- Holds the top of the damper strut on the left of a robotic mower's nose, out in sun and rain.
- Datum: the centre of the strut's upper ball; heights run along the strut. The ball's M4 stud has a 9 mm collar whose face is 7.7 mm above the datum, and takes a nut. A plastic cap, 33 mm across, covers the nut and screws onto the stud's end. Its inside narrows from 28.9 mm at its foot, 14.3 mm below the datum, to 26.6 mm at its shoulder, 10 mm above the datum.
- Below the ball the strut is up to 20 mm across and swings up to 7°, when the front axle tips its full 10°. Its spring, 19 mm across, runs on downward.
- The nose has a flat seat 40 mm inboard of the strut, 107 mm long and 10.5 mm high. It runs 7° outward toward the rear and leans 10° inward toward the top. Its upper edge lies 14.5 mm below the datum, in a plane square to the strut. Two M4 screws come out of it, 31 mm ahead of the strut and 44 mm behind, 6 mm below that edge. They stand out 6.5 mm and point straight to the mower's left, square to the strut within 1°, so they are 12° off square to the seat.
- The strut carries hardly any weight: its spring gives under 20 N, plus the damper's drag both ways.
- 50,000 a year.

The strut stands 40 mm off the nose, so the bracket is a triangle with its long side on the seat and its rounded corner round the strut. At 50,000 a year an A380 die casting gives this shape in one piece. It is then tapped for the two screws and powder-coated.

The plate is 3.2 mm thick round the turret and 2.5 mm over the pockets, where its top is sunk, with a skirt 10 mm deep, which gives it depth against the strut's push and pull. Pockets from below and a window take out metal but leave bosses for the M4 threads.

Over the strut rises a turret 28.4 mm across with 1.8 mm walls and a 2.3 mm roof. Its roof clamps the stud between collar and nut, so the strut can pull as well as push. Below the plate a tube reaches to 17 mm under the plate's top face. Its bore is about 30 mm at the mouth, where the spring swung 7° still has 1.7 mm of room. The turret's foot is the tightest place: 17.7 mm below the ball its bore is 24.9 mm, which leaves the swung spring 12.45 - 9.57 - 2.17 = 0.7 mm. That is why the walls are thinner than the roof: at 2.3 mm they would leave the spring 0.2 mm, and coating and tolerances can use that up.

The model, in CadQuery:

```python
"""Left bracket.

The origin is on the strut's axis in the plate's top face, 14.5 mm below the brief's datum. Z points up along the strut, X to the mower's left, Y to its rear.
STRUT_AT, BRACKET_SCREW_Y, BRACKET_SCREW_DROP and the nose's tables are in the mower's own axes: Z upright, from the ground under the front axle.
"""

import math
import cadquery as cq

DRAFT = 0.8
NOSE_Y = -103
PLAN = [(46, NOSE_Y), (73, 68)]
SEAM = [(-200, 101), (68, 148)]
SKIRT, FLANK_LEAN = 3.2, 90 - 83  # height above the nose's seam at which its flank begins to lean; that lean at the brackets
STRUT_AT, STRUT_LEAN = (99, -4, 158), 20  # where the strut passes the bracket's top
BRACKET_PLAN = [(-46.5, -43), (30, -5.5, 18.5), (-33, 63.5)]
BRACKET_RIM = 18.199  # the plan's furthest reach in X, on its rounded corner
BRACKET_SKIRT, BRACKET_PLATE, BRACKET_TUBE, BRACKET_RELIEF = 10, 3.2, (35.4, 17), 0.7  # its tube: d and depth; its panels are sunk by the last
BRACKET_WINDOW = [(-39.5, -20, 1.5), (-35, -20, 2), (-27.5, -14, 2), (-22, 28, 3), (-27, 36, 2), (-32.4, 36, 1.5)]
BRACKET_PANELS = [
    [(-42.6, -38, 0.8), (2, -16.3), (-10, -7), (-34.4, -23), (-40.7, -23, 0.8)],
    [(-24.6, -13, 0.8), (-12, -4.8), (-8, 7), (-19.8, 24, 0.8)],
    [(-30.5, 57, 0.8), (-32.8, 39, 0.8), (-25.6, 39), (-6, 10), (7, 16)],
]
BRACKET_POCKETS = [  # under the panels, round the bosses of its screws
    [(-29, -31.4, 1), (-7, -20.6, 1), (-17, -10, 1.5), (-34.4, -22.8, 1), (-40, -22.8, 1), (-40.4, -27, 1), (-29, -27, 1)],
    [(-24.8, -12, 1), (-18.6, -7.4, 1), (-18, 4, 3), (-13, 14, 1), (-19.6, 24, 1)],
    [(-25.4, 39.6, 1), (-11.4, 16, 1.5), (2, 20.6, 1), (-15, 39.6, 1)],
    [(-29.6, 56.4, 1), (-30.6, 47.4, 1), (-21.8, 47.4, 1)],
]
BRACKET_SINK = 0.6
BRACKET_SCREW_Y = (-31, 39)
BRACKET_SCREW_DROP = 6.5
TURRET_D, TURRET_TOP, TURRET_WALL, TURRET_ROOF, TURRET_DRAFT = 28.4, 24.5, 1.8, 2.3, 2.7  # its wall is thinner than its roof, to clear the swung spring


def tan(degrees):
    return math.tan(math.radians(degrees))


def polar(r, degrees):
    return r * math.cos(math.radians(degrees)), r * math.sin(math.radians(degrees))


def along(table, u):
    """The value at u on the straight line through two rows of (u, value)."""
    (u0, v0), (u1, v1) = table
    return v0 + (v1 - v0) * (u - u0) / (u1 - u0)


def outline(corners, z=0):
    """A closed wire at z with straight sides through corners (u, v) or (u, v, radius)."""
    points, turns = [cq.Vector(c[0], c[1], 0) for c in corners], []
    for k, (corner, p) in enumerate(zip(corners, points)):
        if len(corner) < 3:
            turns.append([p])
            continue
        a = (points[k - 1] - p).normalized()
        b = (points[(k + 1) % len(points)] - p).normalized()
        half = math.acos(a.dot(b)) / 2
        run = corner[2] / math.tan(half)
        middle = p + (a + b).normalized() * (corner[2] * (1 / math.sin(half) - 1))
        turns.append([p + a * run, middle, p + b * run])
    start = turns[0][-1]
    path = cq.Workplane("XY", origin=(0, 0, z)).moveTo(start.x, start.y)
    for turn in turns[1:] + turns[:1]:
        path = path.lineTo(turn[0].x, turn[0].y)
        if len(turn) == 3:
            path = path.threePointArc((turn[1].x, turn[1].y), (turn[2].x, turn[2].y))
    return path.close()


def post(z0, z1, d, draft):
    """A round boss or hole of diameter d at z0, which narrows toward z1 by its draft."""
    high = abs(z1 - z0)
    way = cq.Vector(0, 0, math.copysign(1, z1 - z0))
    return cq.Workplane(obj=cq.Solid.makeCone(d / 2, d / 2 - high * tan(draft), high, cq.Vector(0, 0, z0), way))


def nose_half(y):
    return along([(py, px) for px, py in PLAN], y)


def flank_point(y, drop=0):
    """On the nose's left flank, this far under the bracket's top."""
    z = STRUT_AT[2] + (y - STRUT_AT[1]) * tan(STRUT_LEAN) - drop
    return cq.Vector(nose_half(y) - (z - along(SEAM, y) - SKIRT) * tan(FLANK_LEAN), y, z)


def flank_plane(y, drop=0):
    """On the floor of a bracket's seat: the normal points out, X along the bracket's top."""
    along_top = flank_point(y + 1) - flank_point(y)
    normal = along_top.cross(flank_point(y) - flank_point(y, 1)).normalized()
    return cq.Plane(flank_point(y, drop) - normal * BRACKET_SINK, along_top, normal)


def bracket_screw_planes():
    """Where each screw leaves the seat: the normal is the screw's axis, straight out to the side and tipped up by DRAFT."""
    out, up = polar(1, DRAFT)
    return [cq.Plane(flank_plane(y, BRACKET_SCREW_DROP).origin, (0, 1, 0), (out, 0, up)) for y in BRACKET_SCREW_Y]


def to_bracket():
    """From the mower's axes to the bracket's, square to the strut."""
    return cq.Location(cq.Plane(STRUT_AT, (1, 0, 0), (0, *polar(1, 90 + STRUT_LEAN)))).inverse


def turret(wall, roof):
    """The bracket's turret as a solid, or the room inside a wall and a roof this thick."""
    r, top, foot = TURRET_D / 2 - wall, TURRET_TOP - roof, -BRACKET_PLATE - 0.5 * roof
    cone = cq.Solid.makeCone(r + 0.1, r - top * tan(TURRET_DRAFT), top - foot, cq.Vector(0, 0, foot), cq.Vector(0, 0, 1))
    return cq.Workplane(obj=cone).faces(">Z").edges().fillet(3.5 - roof)


d, deep = BRACKET_TUBE

# The left bracket, round its strut. Its root lies on the floor of the seat in the nose's flank.
outside = cq.Workplane(flank_plane(0)).rect(300, 300).extrude(150).val().moved(to_bracket())
bracket = outline(BRACKET_PLAN).extrude(BRACKET_SKIRT, taper=1.5).mirror("XY").intersect(cq.Workplane(obj=outside))

# The flat on a round rim where a casting's gate is trimmed off.
gate_pad = cq.Workplane("XY").box(1.55, 5.5, 2.8, centered=False).translate((BRACKET_RIM - 1.5, -2.75, -3.6))
bracket = bracket.union(post(-1, -deep, d, 1.5)).union(turret(0, 0)).union(gate_pad)

for pocket in BRACKET_POCKETS:
    bracket = bracket.cut(outline(pocket, -BRACKET_SKIRT - 1).extrude(BRACKET_SKIRT + 1 - BRACKET_PLATE, taper=2.5))
bracket = bracket.cut(outline(BRACKET_WINDOW, -BRACKET_SKIRT - 1).extrude(BRACKET_SKIRT + 2, taper=1.5))

ring = post(-BRACKET_PLATE, 1, d + 1.6, 10)
for panel in BRACKET_PANELS:
    bracket = bracket.cut(outline(panel, -BRACKET_RELIEF).extrude(BRACKET_RELIEF + 1).cut(ring))

bore = post(-deep - 1, -BRACKET_PLATE, d - 5, 2.6).faces(">Z").edges().fillet(1)
roof_hole = post(TURRET_TOP - 4, TURRET_TOP + 1, 4.2 + 2 * 5 * tan(2), 2)
bracket = bracket.cut(turret(TURRET_WALL, TURRET_ROOF)).cut(bore).cut(roof_hole)

for plane in bracket_screw_planes():
    hole = cq.Workplane(plane).workplane(offset=-2).circle(2).extrude(12).val().moved(to_bracket())
    bracket = bracket.cut(cq.Workplane(obj=hole))

result = bracket
```
